Wanted: the underside of a drone's folding arm, which also stands on the ground. Datum: hub top on the hinge axis; x to the motor at 75, z up.

- Arm: a channel 9 to 11 mm wide, 22 mm round at the motor. Its hub is 11.6 mm round with an 8.6 mm bore, both at the rim and widening downward at 7.5° a side. Its rim runs straight between z −6.3, −5.2, −7.5, −7.9, −6.3 and −6.3 at x 0, 16, 22, 26, 62.5 and 75, and is square to the hinge axis as far as x 16. Pilot holes for 1.4 mm screws at x 28, 58, 83.6; faces at z −6.5, −5.2, −6.3.
- Hinge axis: leans 3.9° toward −x, 5.2° toward −y. Body socket: 5.2 mm at z −7.5, narrowing 7.5° a side, 4.5 deep. The arm must stand in it alone during assembly.
- A 2.6 mm spring lies square to the hinge axis, 4.9 down it from the datum, and needs backing 4.4 from it toward the motor (x 4.7, y 0.4, z −4.6) against 19 N. A plunger's 1.4 mm stem passes through it. The plunger's flange, 3.8 mm wide, starts 2.1 behind the axis and must stop after moving 1.3 toward it.
- The motor leads' sleeve, 3.0 mm wide and 1.3 high, lies 2.9 down the axis and passes over the spring's backing.
- Guard prongs pass above z −6.2, at y ±4.9 to 7.0, from x 71 outward. The arm's catches for them reach down to z −6.2 at x 75 to 76.2, y ±6.5 to 10.2.
- Floor: z −31. Loads there: 5 N up, 5 N toward the hinge.
- 200,000 a year.

One ABS moulding closes the channel and carries pivot, spring seat and leg, so the ground load goes straight into the screwed joint. The skin is 1.2 mm thick.

The leg stands at x 78, between the screws at 58 and 83.6. It tapers from 8.2 to 5.8 mm and is cored to a wall of about 1.2 mm, which avoids sink marks. A foot that catches gives 5 × 23.5 = 118 N·mm at its root: 3 MPa in the leg and about 14 MPa in the skin between the screws.

The lower trunnion is 5.0 mm at its root and 4 mm long, enough to hold the arm upright in its socket. It tapers 7.5° because the hinge leans 6.5° to the mould's opening.

A spigot centres the cover in the hub, and a lane in it leaves room for the plunger. A slotted fork backs the spring and lets the stem through. A lip centres the motor end and is cut away where the guard's prongs pass.

CAD program (build123d, mm):

```python
"""Rear left cover."""

import functools
import math
from build123d import *

WALL, RIB = 1.2, 1.0
DRAFT, CORE_DRAFT = 1.0, 0.7
PLAY = 0.1
SMALL_CLEAR = 1.7
SMALL_WELL = 3.1
REAR_OPEN = 36.5
REAR_ARM = 75
REAR_LEAN = 6.5  # the rear motors sink as they fold, and pass under the front arms
HUB_R, HUB_H, HUB_CONE, HUB_WALL = 5.0, 7.5, 7.5, 1.5
LEAD_IN = 0.35
FOOT_TRUNNION_D, FOOT_TRUNNION_L = 5.0, 4.0  # long enough for an arm to stand in the lower shell before the top shell is on
NECK_HALF, BEAM_HALF, BEAM_TOP, BEAM_LOW = 4.5, 5.5, 4.0, -9.6
SEAT_R, SEAT_RIM, SEAT_FLOOR, SEAT_LOW = 11.0, 1.3, -0.5, -7.5
COVER_SCREWS, TIP_SCREW = (28, 17), 8.6  # from the hinge, from the motor, and beyond the motor
LEG_OUT, LEG_TOP_D, LEG_FOOT_D, REAR_SOLE = 3.0, 8.2, 5.8, -31.0
DETENT_Z = -4.9
DETENT_FLANGE = (-3.1, -2.1)
DETENT_FLANGE_W = 3.8
DETENT_STEM_D = 1.4
DETENT_TRAVEL = (-0.4, 1.3)
SPRING_D = 2.6
SPRING_FITTED = 6.5
PRONG_Y = (4.9, 7.0)
CATCH_X = (0.0, 1.2)
MOTOR_LEAD_Z = -2.9
SLEEVE_T = 1.3
SUB = Mode.SUBTRACT


def tan(degrees):
    return math.tan(math.radians(degrees))


def cone(at, d_root, d_tip, root, tip):
    plane = Plane((at[0], at[1], root), x_dir=(1, 0, 0), z_dir=(0, 0, tip - root))
    return Solid.make_cylinder(d_tip / 2, abs(tip - root), plane) if d_root == d_tip else Solid.make_cone(d_root / 2, d_tip / 2, abs(tip - root), plane)


def posts(places, d, root, tip, draft=CORE_DRAFT):
    """Bosses or cored holes along z: d across at the tip, wider toward the root."""
    return [cone(at, d + 2 * abs(tip - root) * tan(draft), d, root, tip) for at in places]


def grown(outline, by):
    """A polygon with every side moved outward."""
    area = sum(a[0] * b[1] - a[1] * b[0] for a, b in zip(outline, outline[1:] + outline[:1]))
    out = []
    for a, b, c in zip(outline[-1:] + outline[:-1], outline, outline[1:] + outline[:1]):
        n, m = (Vector(q[1] - p[1], p[0] - q[0]).normalized() * math.copysign(1, area) for p, q in ((a, b), (b, c)))
        shift = (n + m) * (by / (1 + n.dot(m)))
        out.append((b[0] + shift.X, b[1] + shift.Y))
    return out


def prism(outline, root, tip, draft=CORE_DRAFT, plane=Plane.XY):
    """A rib, pad or pocket: the outline is its tip, and it widens toward its root."""
    ends = ((grown(outline, abs(tip - root) * tan(draft)), root), (outline, tip))
    return Solid.make_loft([Wire.make_polygon([plane.from_local_coords((x, y, z)) for x, y in points]) for points, z in ends], ruled=True)


def rectangle(x0, x1, y0, y1):
    return [(x0, y0), (x1, y0), (x1, y1), (x0, y1)]


def rib(x0, x1, y0, y1, root, tip, draft=CORE_DRAFT):
    return prism(rectangle(x0, x1, y0, y1), root, tip, draft)


def hinge_axis(lean):
    """The hinge's frame in an arm whose hub rises by lean = (along, across)."""
    return Location(Plane((0, 0, 0), x_dir=(1, 0, lean[0]), z_dir=(-lean[0], -lean[1], 1)))


LEANING = (tan(REAR_LEAN) * math.sin(math.radians(REAR_OPEN)), tan(REAR_LEAN) * math.cos(math.radians(REAR_OPEN)))


def hub_radius(z):
    return HUB_R - z * tan(HUB_CONE)


def hub_cone(radius, top, bottom, lean):
    """A cone about the hinge, of that radius at its top, steep enough to leave the mould though the hinge leans."""
    return hinge_axis(lean) * cone((0, 0), 2 * (radius + (top - bottom) * tan(HUB_CONE)), 2 * radius, bottom, top)


def arm_rows(length, lean):
    """x, half width, top, bottom, crown, slope across."""
    rise = 16 * lean[0]
    return [(0, NECK_HALF, -0.15, -HUB_H, 0.7, lean[1]), (10, NECK_HALF, 10 * lean[0] - 0.15, 10 * lean[0] - HUB_H, 0.7, lean[1]),
            (16, 5.1, rise - 0.15, rise - HUB_H, 0.9, lean[1]), (22, BEAM_HALF, rise + 1.1, rise / 2 + BEAM_LOW + 0.4, 1.9, 0), (26, BEAM_HALF, rise + 1.4, rise / 2 + BEAM_LOW, 1.9, 0),
            (length - 12.5, BEAM_HALF, BEAM_TOP, SEAT_LOW, 1.9, 0), (length - 9.2, BEAM_HALF, SEAT_RIM - 0.2, SEAT_LOW, 0.5, 0), (length - 6, BEAM_HALF, SEAT_RIM - 0.4, SEAT_LOW, 0.5, 0)]


def beam_section(x, half, top, bottom, crown, slope):
    """Drafted sides, a small chamfer and a crowned top; it runs on below the arm's bottom."""
    point = lambda y, z: Vector(x, y, z + slope * y)
    edge, low = half - (top - crown - bottom) * tan(DRAFT), bottom - 3
    right = [(half + 3 * tan(DRAFT), low), (edge, top - crown), (edge - 0.7, top - 0.55 * crown)]
    left = [(-y, z) for y, z in right]
    lines = [Edge.make_line(point(*a), point(*b)) for a, b in ((left[2], left[1]), (left[1], left[0]), (left[0], right[0]), (right[0], right[1]), (right[1], right[2]))]
    return Wire([*lines, Edge.make_three_point_arc(point(*right[2]), point(0, top), point(*left[2]))])


def arm_bottom(length, lean, x):
    rows = arm_rows(length, lean)
    return next(a[3] + (b[3] - a[3]) * (x - a[0]) / (b[0] - a[0]) for a, b in zip(rows, rows[1:]) if a[0] <= x <= b[0])


def under_arm(length, lean, lift):
    """All that lies below the arm's underside, raised by lift."""
    rows = [(-14, -14 * lean[0] - HUB_H, lean[1]), *[(r[0], r[3], r[5]) for r in arm_rows(length, lean)[2:6]], (length + 25, SEAT_LOW, 0)]
    return Solid.make_loft([Wire.make_polygon([(x, -25, z + lift - 25 * s), (x, 25, z + lift + 25 * s), (x, 25, -60), (x, -25, -60)]) for x, z, s in rows], ruled=True)


@functools.cache
def arm_form(length, lean, wall=0.0):
    """The arm's outside; with a wall, the room in it."""
    rows, floor = arm_rows(length, lean), SEAT_FLOOR - wall
    if wall:
        rows = [(x, half - wall, top - wall - 0.2, *rest) for x, half, top, *rest in rows[:5]]
        rows[0] = (1, *rows[0][1:])
        rows += [(length - 13.5, BEAM_HALF - wall, BEAM_TOP - wall - 0.2, SEAT_LOW, 1.5, 0), *[(length - x, BEAM_HALF - wall, floor - 0.2, SEAT_LOW, 0.4, 0) for x in (9.8, 6)]]
    beam = Solid.make_loft([beam_section(*row) for row in rows], ruled=True)
    hub = hub_cone(hub_radius(-wall) - wall * HUB_WALL / WALL, -wall, -HUB_H - 2, lean)
    seat = posts([(length, 0)], 2 * (SEAT_R - 0.1 - wall), SEAT_LOW - 2.5, floor if wall else SEAT_RIM)[0]
    return beam.fuse(hub, seat)


def cover_screws(length):
    return [(COVER_SCREWS[0], 0), (length - COVER_SCREWS[1], 0)]


COVER_BOSS = 2.5


def foot_cone(lean):
    """The lower trunnion's taper: only a leaning one needs much."""
    return tan(HUB_CONE if any(lean) else DRAFT)


def foot_trunnion(lean, grow=0.0, beyond=0.0):
    top, tip = -HUB_H + 0.6, -HUB_H - FOOT_TRUNNION_L - beyond
    return cone((0, 0), *(FOOT_TRUNNION_D + grow + 2 * (z + HUB_H) * foot_cone(lean) for z in (top, tip)), top, tip)


def arm_cover(length, lean, sole):
    """Closes the channel, and carries the lower trunnion, the detent's spring and the leg, which has a screw on either side."""
    axis, leg, pad = hinge_axis(lean), (length + LEG_OUT, 0), -HUB_H + 2.2
    spring_end, stem = ((axis * Location((DETENT_FLANGE[1] + SPRING_FITTED, 0, DETENT_Z - z))).position for z in (SPRING_D / 2, 0))
    with BuildPart() as part:
        add(arm_form(length, lean))
        add(under_arm(length, lean, WALL), mode=Mode.INTERSECT)
        add(under_arm(length, lean, 0), mode=SUB)
        trunnion = foot_trunnion(lean)
        add(axis * trunnion.chamfer(LEAD_IN, None, trunnion.edges().sort_by(Axis.Z)[:1]))
        add(axis * cone((0, 0), 2.2, 1.2, -HUB_H - FOOT_TRUNNION_L, -HUB_H - 0.6), mode=SUB)
        # a spigot that centres the cover in the hub, with a lane for the detent; the lane's shoulders stop the plunger
        with BuildPart():
            add([hub_cone(hub_radius(pad) - HUB_WALL - 0.15, pad, -HUB_H + 0.6, lean), axis * rib(0, spring_end.X + 0.3, -2.4, 2.4, -HUB_H + 0.6, pad, HUB_CONE)])
            for half, end in ((DETENT_FLANGE_W / 2 + 0.2, DETENT_FLANGE[1] + DETENT_TRAVEL[1] - 0.1), (SPRING_D / 2 + 0.05, 8)):
                add(axis * rib(-8, end, -half, half, pad + 0.5, -HUB_H + 0.5, HUB_CONE), mode=SUB)
        # a fork that seats the spring, guides the plunger's stem and carries the leads' sleeve
        with BuildPart():
            add(rib(spring_end.X + 0.05, spring_end.X + HUB_WALL, stem.Y - 2.1, stem.Y + 2.1, stem.Z - 2, stem.Z + 2))
            add(axis * rib(0, 9, -5, 5, MOTOR_LEAD_Z - SLEEVE_T / 2, 0, 0), mode=SUB)
            add(rib(0, 9, stem.Y - DETENT_STEM_D / 2 - PLAY, stem.Y + DETENT_STEM_D / 2 + PLAY, stem.Z + 3, stem.Z - DETENT_STEM_D / 2 - 0.12), mode=SUB)
        # leg
        add(cone(leg, LEG_TOP_D, LEG_FOOT_D, SEAT_LOW + 0.3, sole))
        fillet(part.edges().sort_by(Axis.Z)[0], 0.6)
        # a lip that centres the cover in the seat
        with BuildSketch(Plane.XY.offset(SEAT_LOW + WALL)):
            with Locations((length, 0)):
                Circle(SEAT_R - WALL - 0.15)
                Circle(SEAT_R - WALL - 0.15 - RIB, mode=SUB)
                Rectangle(2 * SEAT_R, 2 * BEAM_HALF, align=(Align.MAX, Align.CENTER), mode=SUB)
            # it leaves room for the guard's prongs, their catches and the tip's boss
            with Locations((length + CATCH_X[0] - 0.3, 0)):
                Rectangle(2 * SEAT_R, 2 * PRONG_Y[1] + 0.6, align=(Align.MIN, Align.CENTER), mode=SUB)
                Rectangle(CATCH_X[1] - CATCH_X[0] + 0.6, 2 * SEAT_R, align=(Align.MIN, Align.CENTER), mode=SUB)
        extrude(amount=1.0)
        add(posts([(length + TIP_SCREW, 0)], SMALL_CLEAR, SEAT_LOW, SEAT_LOW + 3, 0), mode=SUB)
        add(cone(leg, LEG_TOP_D - 2 * WALL + 0.3, LEG_FOOT_D - 2 * WALL + 0.1, SEAT_LOW + 2.5, sole + WALL), mode=SUB)
        for at in cover_screws(length):
            low = arm_bottom(length, lean, at[0])
            add(posts([at], SMALL_WELL + 2, low + 0.6, low + COVER_BOSS))
            add(posts([at], SMALL_WELL, low - 1, low + COVER_BOSS - 1.1), mode=SUB)
            add(posts([at], SMALL_CLEAR, low, low + 3, 0), mode=SUB)
    return part.part


@functools.cache
def make_rear_left_cover():
    return arm_cover(REAR_ARM, LEANING, REAR_SOLE)


result = make_rear_left_cover()
```
